Background: a small drone's nose camera is tilted by hand from level to 45° down. This part closes the head from behind and sets both ends of the tilt.
- Datum: the tilt axis, mm, for a level head.
- Front half: meets this part in the upright plane through the axis; rim 16 × 10.8. It has 1.35 holes at x ±5.7, 2.9 up, and takes 1.4 × 4 screws (head 2.5) at x ±5.5, 3.3 down.
- Its axle flanges, 4.7 across, lie at x ±7 to ±8.1 and reach behind that plane.
- Camera module: 8 × 8, its back 1 ahead of the plane. A 6 wide ribbon leaves rearward, 0.3 below the axis.
- Body wall: 5.5 behind the axis, with a 12 wide window. Level stop: a ledge there, 0.5 above the axis. Other stop: the nose's underside, 5.9 above the axis, 3.5 behind it.
- 200,000 a year.

The body wall is only 5.5 mm behind the axis, so a square-backed head would jam as it tilts. I round the back about the axis at 5.2 mm radius, which leaves 0.3 mm at every angle.

It is an ABS injection moulding with walls of about 1 mm, drawn straight back from the rim. Two 1.2 mm pins set it to the front half. Solid blocks behind these pins, about 3.5 mm square, would leave sink marks outside and slow the cycle. So each has a 1.7 mm round recess from behind, at x ±6.1 and 3.6 mm above the axis, that ends 1 mm short of the rim; this leaves walls of about 1 mm there too, and 0.7 mm at the thinnest spot, beside the axle notch. The screw heads sit in deep recesses, 1 mm behind the rim, so they stay inside the rounded shape and the 4 mm screws reach 3 mm into the front. Round notches in the sides clear the axle flanges. A slot, 6.3 mm wide at its narrowest, lets the ribbon out.

Two fins reach 6.6 mm behind the axis, through the window. Their undersides rest on the ledge when the head is level. At 45° down their tips meet the underside of the body's nose.

The part in CadQuery (millimetres):

```python
"""Camera back."""

import math
import cadquery as cq

STOUT = 1
CLEAR_D = 1.7
HEAD_SEAT_D = 2.9
HEAD_W = 16
HEAD_H = 10.8
HEAD_BACK = 5.2
TILT = 45
AXLE_FLANGE_R = 2.35
HEAD_PINS, HEAD_PIN_D, HEAD_SCREWS = [(-5.7, 2.9), (5.7, 2.9)], 1.2, [(-5.5, -3.3), (5.5, -3.3)]
PIN_CORES, PIN_CORE_D = [(-6.1, 3.6), (6.1, 3.6)], 1.7  # recesses that core out the blocks behind the pins
TILT_STOP_X, TILT_STOP_Y, TILT_STOP_Z = (3.6, 5.6), 6.6, (0.5, 1.7)  # two fins on the back
RIBBON_W = 6


def turned(point, degrees):
    """A point of the plan, turned about the origin."""
    c, s = math.cos(math.radians(degrees)), math.sin(math.radians(degrees))
    return (c * point[0] - s * point[1], s * point[0] + c * point[1])


def bar(x, z, y0, y1, draft=0.5):
    """A rib or pocket over the ranges x and z at y0, narrowing toward y1."""
    return (
        cq.Workplane("XZ", origin=(sum(x) / 2, y0, sum(z) / 2))
        .rect(x[1] - x[0], z[1] - z[0])
        .extrude(y0 - y1, taper=draft)
    )


def both_sides(solid):
    return solid.mirror("YZ", union=True)


def camera_back_body(inset=0):
    """Round about the tilt axis where it passes the body wall."""
    reach, half = HEAD_BACK - inset, HEAD_H / 2 - inset
    end = turned((reach, 0), -TILT)
    flat = (half + end[1] - 0.08) / math.cos(math.radians(TILT))
    plan = (
        cq.Sketch()
        .rect(HEAD_W - 2 * inset, HEAD_H - 2 * inset + 0.02)
        .vertices()
        .fillet(1.3 - inset)
    )
    outline = cq.Workplane("XZ").placeSketch(plan).extrude(-7, taper=1)
    return (
        cq.Workplane("YZ")
        .polyline([
            end,
            turned((reach, -flat), -TILT),
            (0, -half),
            (0, half),
            (0.42 * reach, half - 0.08),
            (reach, 0.4 * reach),
            (reach, 0),
        ])
        .threePointArc(turned((reach, 0), -TILT / 2), end)
        .close()
        .extrude(HEAD_W, both=True)
        .intersect(outline)
    )


def ribbon_slot():
    return bar((-RIBBON_W / 2 - 0.3, RIBBON_W / 2 + 0.3), (-1.3, 0.7), 7, 3, 3)


def make_camera_back():
    room = (
        camera_back_body(STOUT + 0.05)
        .cut(both_sides(bar((4.4, 7.5), (1.7, 4.9), 7, 0)))
        .cut(both_sides(bar((3.1, 7.5), (-5.5, -0.9), 7, 0)))
    )
    pins = (
        cq.Workplane("XZ", origin=(0, 0.2, 0))
        .pushPoints(HEAD_PINS)
        .circle(HEAD_PIN_D / 2)
        .extrude(2.4)
        .faces("<Y")
        .edges()
        .fillet(0.3)
    )
    tilt_stops = both_sides(bar(TILT_STOP_X, TILT_STOP_Z, HEAD_BACK - 0.8, TILT_STOP_Y))

    outside = cq.Workplane("XZ", origin=(0, HEAD_BACK, 0))
    seats = outside.pushPoints(HEAD_SCREWS).circle(HEAD_SEAT_D / 2).extrude(HEAD_BACK - STOUT, taper=1)
    clearance = cq.Workplane("XZ").pushPoints(HEAD_SCREWS).circle(CLEAR_D / 2).extrude(-STOUT)
    pin_cores = (
        cq.Workplane("XZ", origin=(0, HEAD_BACK, 0))
        .pushPoints(PIN_CORES)
        .circle(PIN_CORE_D / 2)
        .extrude(HEAD_BACK - STOUT, taper=1)
    )
    axle_flanges = both_sides(
        cq.Workplane("YZ")
        .workplane(offset=HEAD_W / 2 - STOUT - 0.25)
        .circle(AXLE_FLANGE_R + 0.1)
        .extrude(2)
    )
    return (
        camera_back_body()
        .cut(room)
        .cut(ribbon_slot())
        .union(pins)
        .union(tilt_stops)
        .cut(seats)
        .cut(clearance)
        .cut(pin_cores)
        .cut(axle_flanges)
    )


result = make_camera_back()
```
